This spindle joins a plastic gear to a pull-off propeller on a small drone and turns at up to 9,800 rpm. With z 0 at the gear's lower face, the gear's 3.2 mm boss with a 1.48 bore reaches z 3.5, two bronze bushes of 1.54 bore lie between z 3.5 and 10.8, and the propeller's blind square socket, 1.16 wide and 1.01 across its grip ribs, runs from z 11.1 to 16.4; a plastic pad lies below at z -0.9. It goes in from below with the gear already on, carries 0.48 N of lift and up to 15 mN m when the rotor is blocked, and is pushed and pulled with up to 36 N when the owner changes a propeller; 400,000 a year, dry.

At 400,000 a year, cutting a square and a collar on each spindle would waste time and metal. Stainless wire of 1.5 mm is cold headed instead: one blow forms the square, another the head.

The head is 2.4 across and 0.8 high. It carries the gear when a propeller is pulled off: 36 N over a sheared ring of π x 1.5 x 0.8 mm is about 10 MPa. Its underside narrows to a small flat, so it rubs on the pad near the centre, and it stands 0.1 above the pad in running.

The round part continues past the upper bush to z 11.1, where the square begins. That square is 1.1 wide with 0.25 corner radii, 1.35 over its corners, so it passes through the bushes. A blocked rotor twists it with 15 / (0.208 x 1.1³) = 54 MPa, low for this steel. The tip is tapered to find the socket.

Inside the gear the spindle is knurled, because a smooth one would slip. A press of 0.02 on 1.5 mm, in damp nylon that has relaxed to about 500 MPa, leaves 0.0133 x 500 / 1.96 = 3.4 MPa; over 3.3 mm of boss, at a friction of 0.2, that holds 3.4 x π x 1.5 x 3.3 x 0.2 x 0.75 = 8 mN m, about half of the 15 needed. So a straight knurl, 1.58 over its crests, is rolled from z 0.5 to 3 after heading; it ends short of the lower bush. Its 24 ridges reach 0.05 past the wall of the gear's bore. If they bite only half as deep, a blocked rotor presses on their flanks with 15 / 0.77 / (24 x 0.025 x 2.5) = 13 MPa, about a third of what damp nylon bears.

The part in FreeCAD (millimetres):

```python
"""Rotor shaft."""

import FreeCAD as App
import Part
from FreeCAD import Vector

SHAFT_D, SHAFT_L, SHAFT_HEAD = 1.5, 16.4, (2.4, 0.8)
STUB = 1.1
STUB_CORNER = 0.25
STUB_Z = 11.1
KNURL_D, KNURL_ROOT, KNURL_Z, KNURL_RIDGES = 1.58, 1.4, (0.5, 3), 24  # turns the gear, and ends short of the lower bush


def shaft_profile():
    """The head is crowned to run on its pad."""
    head, high, r = SHAFT_HEAD[0] / 2, SHAFT_HEAD[1], SHAFT_D / 2
    return [(0, -high), (0.4, -high), (head, 0.25 - high), (head, 0), (r, 0), (r, SHAFT_L - 0.3), (STUB / 2 - 0.1, SHAFT_L), (0, SHAFT_L)]


def square(z0, z1):
    """The shaft's square."""
    box = Part.makeBox(STUB, STUB, z1 - z0, Vector(-STUB / 2, -STUB / 2, z0))
    upright = [e for e in box.Edges if e.BoundBox.ZLength > (z1 - z0) / 2]
    return box.makeFillet(STUB_CORNER, upright)


points = [Vector(x, 0, z) for x, z in shaft_profile()]
profile = Part.Face(Part.makePolygon(points + points[:1]))
shaft = profile.revolve(Vector(0, 0, 0), Vector(0, 0, 1), 360)

z0, z1 = KNURL_Z
shaft = shaft.fuse(Part.makeCylinder(KNURL_D / 2, z1 - z0, Vector(0, 0, z0))).removeSplitter()

# the metal rolled out of the grooves raises the ridges
root = Vector(KNURL_ROOT / 2, 0, z0)
triangle = Part.makePolygon([root, root + Vector(0.1, -0.1, 0), root + Vector(0.1, 0.1, 0), root])
groove = Part.Face(triangle).extrude(Vector(0, 0, z1 - z0))
grooves = [groove.rotated(Vector(0, 0, 0), Vector(0, 0, 1), i * 360 / KNURL_RIDGES) for i in range(KNURL_RIDGES)]
shaft = shaft.cut(grooves)

around = Part.makeCylinder(1.5, SHAFT_L + 1 - STUB_Z, Vector(0, 0, STUB_Z))
shaft = shaft.cut(around.cut(square(0, SHAFT_L + 2)))

result = shaft.removeSplitter()
Part.show(result)
```
